Two links pull on the arm of an oven door hinge through one pin. The pin is fixed in the links and turns in the arm.

Distances are from the arm's middle plane:
- the arm is 4 mm thick;
- the links are 1.5 mm thick, and their inner faces must stay 2.2 mm out on each side, so that the arm runs free;
- with the door open, the pin stands in an opening of the hinge's channel, whose edges are 6 mm out.

The links pull with 2,000 N each when someone leans on the open door. Otherwise the pin turns under about 600 N at most, through some 90° at each opening, for 20,000 openings, in grease at up to 130 °C. We need 300,000 a year.

Both links must be held tight while the arm between them stays loose. A pin with a shoulder at each end does that: the middle is 5.5 mm thick and 4.4 mm long, and on each side a 4.5 mm tenon passes through a link and is set. The shoulders keep the links apart, which leaves the arm 0.2 mm a side.

Under the full load the arm's hole bears 4,000 / (5.5 × 4) = 182 MPa, and each tenon shears at 2,000 / 15.9 = 126 MPa. That is within reach of 23MnB4 left unhardened, which it has to be for setting.

The tenons are extruded in cold forming, and the pin is blackened. Its set ends are 6.5 mm across and 1.1 mm high, and reach 4.8 mm from the middle plane, 1.2 short of the opening's edges.

The part in CadQuery (millimetres):

```python
"""Crank pin."""

import cadquery as cq

PLAY = 0.2  # of a pin in its punched hole, and beside a piece that turns
ARM_T = 4
LINK_T = 1.5
CRANK_PIN = (5.5, 4.5, 6.5, 6.5, 1.1)  # shank, tenon, head, tail, high
FORK = ARM_T + 2 * PLAY
grip = FORK + 2 * LINK_T
near_wall = LINK_T
far_wall = LINK_T

shank, tenon, head, tail, high = CRANK_PIN
result = (
    cq.Workplane("XY", origin=(0, 0, -grip / 2 - high))
    .circle(head / 2)
    .extrude(high)
    .faces(">Z")
    .workplane()
    .circle(tenon / 2)
    .extrude(far_wall)
    .faces(">Z")
    .workplane()
    .circle(shank / 2)
    .extrude(grip - near_wall - far_wall)
    .faces(">Z")
    .workplane()
    .circle(tenon / 2)
    .extrude(near_wall)
    .faces(">Z")
    .workplane()
    .circle(tail / 2)
    .extrude(high)
    .faces("<Z or >Z")
    .edges()
    .fillet(high / 2)
)
```
